The robot's left hand is a hollow shell in two halves, and this is the front one. It should look like a hand with a thumb. Heights are from the wrist point, sideways distances are outward from the arm's axis, and the seam with the rear half is the third datum.

Above, the forearm's end wall lies from 0.3 to 1.8 mm, with a 7.2 mm hole. The hand turns in it all the way round, by hand, and must stay where it is set; a 7 x 1.5 mm rubber ring on the wall's upper side gives the friction. The rear half has two 2.2 mm pegs, 7 outward and 22.5 below, and 1 outward and 7.5 below. The fingers are a separate rigid piece. Its root is a T, with a neck 5 mm wide and 4 thick, that enters the inner side with its upper edge 2.1 outward and 30 below, drooping 12°.

A child pulls with 20 N, 25 mm below the wrist. 60,000 a year.

The wrist is half a tube, and the two halves are solvent-cemented into a whole one, which ABS allows. The 7 mm journal has a collar below the forearm's wall and a 10 mm flange above, starting at 3.1 mm. That leaves 1.3 mm for the 1.5 mm ring, which is squeezed and holds the pose. The flange's upper edge is chamfered so that the ring slides on.

With its 4.2 mm bore, the cemented tube bends to 20 x 25 / 29 = 17 MPa under the child's pull.

Two holes take the rear half's pegs and line up the joint while the cement sets. A slot, 2.6 mm deep from the seam, closes round the neck of the fingers' T, so they can't be pulled out.

The thumb is wholly in this half, so no cemented seam runs round it. Solid, it would be up to 7.8 mm thick and 5 to 6 mm wide, on a shell of 1.5 mm. It would sink visibly, might hold voids, and would keep the mould shut several times as long as the shell needs. So two pockets core it from its flat face at the seam, with a rib between them at the thumb's joint, 0.9 mm at its thinnest. They leave walls of about 1.5 mm, 1.2 mm where the front rounds into the sides, and up to 3 mm at the joint and the tip, where a longer core would be too thin. The palm's side leans away from the thumb, and a pocket that followed it would trap about 0.6 mm of its core. So the first pocket ends just outside the palm and narrows from there, and the wall between them grows from about 1.5 mm at the seam to 2.7 mm at the pocket's floor. The pockets are open to the rear and show only from there. The rest is a 1.5 mm shell, 1.1 mm where its surface is sunk by 0.4 mm, injection moulded and drawn forward.

CAD program (build123d, mm):

```python
"""Left hand front, lying on its seam. From the wrist point, u (X) runs outward, v (Y) up, and h (Z) forward along the mould's pull."""

import math
from functools import cache
from build123d import *

WALL = 1.5
DRAFT = 1.0
BOSS_DRAFT = 0.6
LEAD_IN = 0.4  # chamfer on the upper edge of the wrist's flange
FOREARM = 33.5
FACETED = (0.2, 0.74, 0.1, 0.18, 0.06)
ROUNDED = (0.12, 0.66, 0.55, 0.42, 0.2)
RELIEF = 0.4
FOREARM_ROWS = [(-8.8, -33.2, -5, -31.8, 1.5), (9, -33.2, 5, -31.8, 1.5), (12.2, -16, 7, -16, 9), (11, -1.8, 6.5, -3.6, 1), (-2.5, -2.6, -2, -4.2, 0.6),
                (-12.6, -11.2, -8.5, -11.8, 1.5), (-12, -22, -7.5, -22, 7)]
WRIST, WRIST_BORE, WRIST_FLANGE, WRIST_SEAT = 7, 4.2, 10, 3.1
HAND_ROWS = [(-8.2, -0.4, -4, -4, 3), (-9, -9, -4.5, -9, 3), (-0.4, -19.4, 2, -17.8, 3), (1.8, -28, 3.6, -27.5, 0.8), (3.7, -37, 5, -34, 1), (11, -35.5, 8.2, -33, 4),
             (14.3, -23, 10, -22.5, 4), (15.6, -13, 10.5, -13, 4), (8.2, -0.4, 5.2, -4, 3)]
HAND_DEPTH = ((-33, 9.2), (-8, 11.4))
HAND_STEP = [(-3, -21), (9.5, -21), (9.5, -27), (17, -27), (17, -39), (5.5, -39), (4.5, -25.5), (-3, -25.5)]  # sunk below the plate on the hand's back
KNUCKLE_AT, KNUCKLE = (6.8, -31.2), 7.6
HAND_PEGS = [(7, -22.5), (1, -7.5)]
THUMB_ROWS = [[(-5, -4.5, -6, -5.6, 1), (-10, -3.6, -10, -4.9, 2), (-19, -9, -17.4, -9.5, 1.5), (-16.6, -12.6, -16.4, -11.1, 1), (-5, -8.6, -6, -7.5, 1)],
              [(-18.6, -9.8, -17.4, -11, 1), (-18.8, -17, -17.6, -16.7, 2), (-15.4, -22.6, -15.2, -20.6, 1), (-12.8, -21, -14.2, -20.2, 1), (-14.4, -10.2, -15.6, -11.2, 1)]]
THUMB_DEPTHS = (7.8, 6.8)
# Pockets that core the thumb, as outlines on the seam; they narrow as fast as the thumb's rounded front needs.
# The first stops outside the palm, whose leaning side would undercut it
THUMB_CORES = [[(-8.8, -5.5), (-9.9, -5.5), (-16.8, -9.5), (-15.9, -10.7), (-8.8, -8.2)],
               [(-17.1, -11.6), (-17.2, -16.2), (-15.7, -19.1), (-14.6, -18.9), (-15.7, -11.6)]]
CORE_DRAFT = 4
FINGER_AT, FINGER_DROOP = (2.1, -30), 12
FINGER_NECK = 5
FINGER_ROOT = 2.1
FINGER_ROOT_THICK = 4
POST = 4.4
WELL = 6.7
DOWEL = 2.2


def turn(point, angle, about=(0, 0)):
    c, s = math.cos(math.radians(angle)), math.sin(math.radians(angle))
    return about[0] + point[0] * c - point[1] * s, about[1] + point[0] * s + point[1] * c


def depth_at(depth, v):
    if not isinstance(depth, tuple):
        return depth
    (v0, h0), (v1, h1) = depth
    return h0 + (h1 - h0) * (v - v0) / (v1 - v0)


def inward(points):
    """At each corner of an outline, the move that takes both of its edges inward by 1."""
    way = math.copysign(1, sum(a[0] * b[1] - a[1] * b[0] for a, b in zip(points, points[1:] + points[:1])))
    normals = [Vector(a[1] - b[1], b[0] - a[0]).normalized() * way for a, b in zip(points, points[1:] + points[:1])]
    return [(m + n) / (1 + m.dot(n)) for m, n in zip(normals[-1:] + normals, normals)]


def spans(shares, count):
    """Straight runs and blends along a chain of corners, each as its control points (corner, share of the way to the next)."""
    runs = []
    for k, (start, end) in enumerate(shares):
        if start + end < 0.999:
            runs.append([(k, start), (k, 1 - end)])
        if k + 1 < count or len(shares) == count:
            runs.append([(k, 1 - end), (k, 1), ((k + 1) % count, shares[(k + 1) % len(shares)][0])])
    return runs


def skin(rows, depth, style=FACETED, wall=0.0, base=0.0):
    """A half body lofted from its seam to its side face, with every edge blended. With wall: the room inside it."""
    lean, knee, below, above, crown = style
    rim, face = [r[:2] for r in rows], [r[2:4] for r in rows]
    belt = [(a[0] + lean * (b[0] - a[0]), a[1] + lean * (b[1] - a[1])) for a, b in zip(rim, face)]
    rings = [[], [], []]
    for a, b, c, ma, mb, mc in zip(rim, belt, face, inward(rim), inward(belt), inward(face)):
        low, top = depth_at(base, a[1]), depth_at(depth, c[1])
        run = (Vector(c) - Vector(a)).dot(ma.normalized()) / ma.length
        first, second = math.atan2(run * lean, knee * (top - low)), math.atan2(run * (1 - lean), (1 - knee) * (top - low))
        mitre = wall / math.cos((second - first) / 2)
        a = Vector(a) + ma * (wall / math.cos(first))
        b = Vector(b) + mb * (mitre * math.cos((first + second) / 2))
        c = Vector(c) + mc * (wall * math.tan(math.pi / 4 - second / 2))
        rings[0].append(a + Vector(0, 0, depth_at(base, a.Y)))
        rings[1].append(b + Vector(0, 0, low + knee * (top - low) - mitre * math.sin((first + second) / 2)))
        rings[2].append(c + Vector(0, 0, depth_at(depth, c.Y) - wall))
    middle = sum(rings[2], Vector()) / len(rows)
    rings.append([p + (middle - p) * crown for p in rings[2]])
    shares = []
    for a, b in zip(rows, rows[1:] + rows[:1]):
        length = max(math.dist(a[:2], b[:2]), a[4] + b[4])
        length = a[4] + b[4] if a[4] + b[4] > 0.85 * length else length
        shares.append((a[4] / length, b[4] / length))

    def point(ring, corner):
        (i, s), (k, t) = ring, corner
        a, b = (r[k] + (r[(k + 1) % len(r)] - r[k]) * t for r in rings[i:i + 2])
        return a + (b - a) * s

    around, upward = spans(shares, len(rows)), spans([(0, below), (above, above), (1, 0)], 3)[:-1]
    faces = [Face.make_bezier_surface([[point(r, c) for c in run] for r in rise]) for run in around for rise in upward]
    for ring in ((0, 0), (2, 1)):
        faces.append(Face(Wire([Edge.make_bezier(*(point(ring, c) for c in run)) for run in around])))
    return Solid(Shell(faces)).fix()


def peg(at, d, h0, h1, draft=DRAFT):
    """A round form, d across at h0, that narrows toward h1 by its draft (or widens, if that is negative)."""
    plane, length = Plane((*at, h0), x_dir=(0.6, 0.8, 0), z_dir=(0, 0, math.copysign(1, h1 - h0))), abs(h1 - h0)
    return Solid.make_cone(d / 2, d / 2 - length * math.tan(math.radians(draft)), length, plane) if draft else Solid.make_cylinder(d / 2, length, plane)


def inset(points, by):
    return [(p[0] + m.X * by, p[1] + m.Y * by) for p, m in zip(points, inward(points))]


def prism(points, h0, h1, draft=DRAFT, radius=0.0):
    """An outline at h0 with rounded corners, drawn to h1 with its draft."""
    wires = []
    for h, by in ((h0, 0), (h1, abs(h1 - h0) * math.tan(math.radians(draft)))):
        wire = Wire.make_polygon([(*p, h) for p in inset(points, by)])
        wires.append(wire.fillet_2d(radius - by, wire.vertices()) if radius else wire)
    return Solid.make_loft(wires, ruled=True)


def box(u0, u1, v0, v1):
    return [(u0, v0), (u1, v0), (u1, v1), (u0, v1)]


def turned(profile, at=(0, 0)):
    """A profile (radius, h) revolved about the pull."""
    outline = Face(Wire.make_polygon([(at[0] + 0.6 * r, at[1] + 0.8 * r, h) for r, h in profile]))
    return Solid.revolve(outline, 360, Axis((*at, 0), (0, 0, 1)))


def lying(profile, at, angle):
    """The upper half of a profile (along, radius) revolved about an axis in the seam, through at and at that angle to u."""
    outline = Face(Wire.make_polygon([turn(p, angle, at) for p in [(profile[0][0], 0), *profile, (profile[-1][0], 0)]]))
    return Solid.revolve(outline, 180, Axis((*at, 0), (*turn((1, 0), angle), 0)))


def bosses(places, screwed, start=0.0):
    return [peg(at, WELL if screwed else POST, start, 30, -BOSS_DRAFT) for at in places]


def dowels(places):
    return [turned([(0, 0.5), (DOWEL / 2, 0.5), (DOWEL / 2, -1.9), (DOWEL / 2 - 0.3, -2.3), (0, -2.3)], at) for at in places]


def dowel_holes(places, deep=4.0):
    r = DOWEL / 2 + 0.1
    return [turned([(0, -0.05), (r + 0.25, -0.05), (r, 0.25), (r - deep / 100, deep), (0, deep)], at) for at in places]


@cache
def hand_half(front):
    """The halves are solvent-cemented on their pegs. The forearm's end wall and a friction ring lie between the wrist's collar and its flange."""
    end, low, high = FOREARM + FOREARM_ROWS[0][1], WRIST_SEAT, WRIST_SEAT + 1.4
    wrist = [(-1.5, WRIST / 2 + 1), (end - 0.02, WRIST / 2 + 1), (end, WRIST / 2), (low, WRIST / 2), (low + 0.03, WRIST_FLANGE / 2), (high - LEAD_IN, WRIST_FLANGE / 2), (high - 0.03, WRIST_FLANGE / 2 - LEAD_IN), (high, 1)]
    slot = [turn(p, FINGER_DROOP, FINGER_AT) for p in box(-1, FINGER_ROOT + 0.5, -FINGER_ROOT_THICK - 0.1, 0.1)]
    with BuildPart() as half:
        add([skin(HAND_ROWS, HAND_DEPTH, ROUNDED), lying(wrist, (0, 0), 90)])
        add(prism(HAND_STEP, -0.1, 15, -DRAFT) - skin(HAND_ROWS, HAND_DEPTH, ROUNDED, RELIEF), mode=Mode.SUBTRACT)
        add(peg(KNUCKLE_AT, KNUCKLE, 0, depth_at(HAND_DEPTH, KNUCKLE_AT[1]) + 0.3, 2))
        if front:
            add([skin(rows, depth, ROUNDED) for rows, depth in zip(THUMB_ROWS, THUMB_DEPTHS)])
        add(skin(HAND_ROWS, HAND_DEPTH, ROUNDED, WALL) - bosses(HAND_PEGS, False), mode=Mode.SUBTRACT)
        if front:
            add(dowel_holes(HAND_PEGS, 7.5), mode=Mode.SUBTRACT)
            add([prism(core, 0, depth - WALL, CORE_DRAFT) for core, depth in zip(THUMB_CORES, THUMB_DEPTHS)], mode=Mode.SUBTRACT)
        else:
            add(dowels(HAND_PEGS))
        add([lying([(-3, WRIST_BORE / 2), (low - 0.1, WRIST_BORE / 2), (low, 0.5)], (0, 0), 90), prism(slot, 0, FINGER_NECK / 2 + 0.08)], mode=Mode.SUBTRACT)
    return half.part


result = hand_half(True)
```
